This part ties a bonding machine's press slide and bridge to its frame. Datum: top face, mid-width, y backwards from the cabinet front; mm.

- Room: 750 wide, y 2 to 720. Mass under 60 kg. 60 a year.
- Frame pads: M10 at x ±345, y 15, 703.
- Columns at x ±347: M8 from below at y 485, 545, 605; 6 mm dowels, round at y 515, diamond (7 deep) at 575.
- Slide: M5 at x ±77, y 88, 213, 338, 498; dowels at x 75, y 103, 483.
- Cover cleats: M5 at x ±96, y 44.5.
- M4 posts: x ±134, y 50, 590; x ±346, y 50, 322; x ±75, y 601; x 97, y 188, 202. Earth: M4 at 80, 655.
- Lifting eyes: M8 at x ±250, y 110, 560.
- Cables rise at x 120 to 330, both sides, y 636 to 674.
- The press puts 500 N down at y 292, returned up the columns. 0.3 mm of sag is acceptable.

Sag decides the thickness. I take a 16 mm S235 plate, 748 × 714 mm. Two windows of 150 × 280 mm save about 10 kg and leave 448 mm of width at the press. Over the 688 mm between pads, 500 N bends that by 500 × 688³/(48 × 210,000 × 153,000) = 0.1 mm. It bends about as much again across. The plate weighs about 54 kg.

The laser cuts the outline, windows and cable ways from 20 mm stock. Both faces are then milled and ground, down to 16 mm, because removing metal from one side only would let the plate bow, and slide and columns need one true plane. Nickel plating protects it without the thickness of paint under those seats.

The dowel seats are reamed to 5.98 mm for a press fit. Those for the diamond dowels stop at 7 mm; the others go through. M10 heads sit in counterbores 10.5 mm deep, below the surface.

The model, in build123d:

```python
"""Bed. Top face at z = 0."""

from build123d import *

DOWN = (0, 0, -1)
SHEET = 1.52
CLEAR = {3: 3.4, 4: 4.5, 5: 5.5, 6: 6.6, 8: 9, 10: 11}
CAP_HEAD = {3: 5.5, 4: 7, 5: 8.5, 6: 10, 8: 13, 10: 16}  # ISO 4762
DOWEL_SEAT = {6: 5.98, 8: 7.98, 12: 11.98}  # reamed for an m6 pin or bush, 0.01 to 0.035 tight
DIAMOND_IN = 7
WIDTH = 850
SIDE_T = 50
INNER = WIDTH / 2 - SIDE_T
BED_T = 16
FRAME_Y = (2, 716)
BED_SCREW_X = 345
BED_SCREW_IN = 13
BED_CLAMP_HOLES = [(x, y) for x in (-250, 250) for y in (110, 560)]  # for lifting eyes
BED_EARTH_AT = (80, 655)
DECK_Y = (25, 630)
DECK_SCREWS = [(134, 50), (346, 50), (346, 322), (134, 590)]
CLEAT_X = 96
COVER_POST = (75, 601)
CABLE_WAY_X, CABLE_WAY_Y, CABLE_WAY_R = (120, 330), (636, 674), 8
COLUMN_X = 347
COLUMN_SCREW_Y, COLUMN_DOWEL_Y = (485, 545, 605), (515, 575)
LONG = 300
SHORT = 100
OVERRUN = 8
NUT_START = 62 + OVERRUN
HOLD_X, HOLD_Y = {LONG: (60, 185, 310, 470), SHORT: (57, 170)}, 77
BASE_DOWEL_X, BASE_DOWEL_Y = {LONG: (75, 455), SHORT: (75, 200)}, -75
SADDLE_X = (-26, 114)
Y_START = 28
GUARDED_FROM = 100
TABLE_SWITCH_X = 97
TABLE_SWITCH_SCREW_Y = (16, 30)


def both(value):
    return (-value, value)


def grid(xs, ys, zs):
    """Every point that the coordinates give; each is one number or several."""
    xs, ys, zs = (v if isinstance(v, (tuple, list, range)) else (v,) for v in (xs, ys, zs))
    return [(x, y, z) for x in xs for y in ys for z in zs]


def level(points, z):
    return [(x, y, z) for x, y in points]


def around(centres, offsets):
    return [tuple(Vector(c) + Vector(o)) for c in centres for o in offsets]


def block(xs, ys, zs, r=0, mode=Mode.ADD):
    """A rectangle, with corner radius r, extruded along z."""
    (x0, x1), (y0, y1), (z0, z1) = sorted(xs), sorted(ys), sorted(zs)
    with BuildSketch(Plane.XY.offset(z0)) as plan:
        with Locations(((x0 + x1) / 2, (y0 + y1) / 2)):
            RectangleRounded(x1 - x0, y1 - y0, r) if r else Rectangle(x1 - x0, y1 - y0)
    extrude(plan.sketch, z1 - z0, mode=mode)


def pocket(xs, ys, zs, r=0):
    block(xs, ys, zs, r, Mode.SUBTRACT)


def boss(d, points, way, length, mode=Mode.ADD):
    with Locations(*[Plane(p, z_dir=way) for p in points]):
        Cylinder(d / 2, length, align=(Align.CENTER, Align.CENTER, Align.MIN), mode=mode)


def drill(d, points, way, depth):
    boss(d, points, way, depth, Mode.SUBTRACT)


def counterbore(d, points, way, depth, sunk=None):
    drill(CLEAR[d], points, way, depth)
    drill(CAP_HEAD[d] + 1, points, way, sunk or d + 0.5)


def dowel_seats(points, way, depth):
    """Press seats: right through for a round dowel, blind for a diamond one."""
    first, second = points
    drill(DOWEL_SEAT[6], [first], way, depth)
    drill(DOWEL_SEAT[6], [second], way, DIAMOND_IN)


BED_SCREWS = [(x, y) for y in (FRAME_Y[0] + BED_SCREW_IN, FRAME_Y[1] - BED_SCREW_IN) for x in both(BED_SCREW_X)]
DECK_POSTS = [(s * x, y) for s in both(1) for x, y in DECK_SCREWS]
CLEAT_Y, CLEAT_SCREW = DECK_Y[0] + SHEET, 18
TABLE_SWITCH_AT = (TABLE_SWITCH_X, Y_START + NUT_START + SADDLE_X[0] + GUARDED_FROM)
TABLE_SWITCH_POSTS = around([TABLE_SWITCH_AT], grid(0, TABLE_SWITCH_SCREW_Y, 0))

with BuildPart() as p:
    block(both(INNER - 1), FRAME_Y, (-BED_T, 0), 3)
    for s in both(1):  # cable ways and lightening windows
        pocket([s * x for x in CABLE_WAY_X], CABLE_WAY_Y, (-BED_T, 0), CABLE_WAY_R)
        pocket((s * 160, s * 310), (170, 450), (-BED_T, 0), 20)
    drill(8, level(BED_CLAMP_HOLES, 0), DOWN, BED_T)
    counterbore(10, level(BED_SCREWS, 0), DOWN, BED_T)
    drill(CLEAR[8], grid(both(COLUMN_X), COLUMN_SCREW_Y, 0), DOWN, BED_T)
    for x in both(COLUMN_X):
        dowel_seats(grid(x, COLUMN_DOWEL_Y, 0), DOWN, BED_T)
    drill(DOWEL_SEAT[6], grid(-BASE_DOWEL_Y, [Y_START + x for x in BASE_DOWEL_X[LONG]], 0), DOWN, BED_T)
    drill(5, grid(both(HOLD_Y), [Y_START + x for x in HOLD_X[LONG]], 0) + grid(both(CLEAT_X), CLEAT_Y + CLEAT_SCREW, 0), DOWN, BED_T)
    drill(4, level([*DECK_POSTS, BED_EARTH_AT], 0) + grid(both(COVER_POST[0]), COVER_POST[1], 0) + TABLE_SWITCH_POSTS, DOWN, BED_T)

result = p.part
```
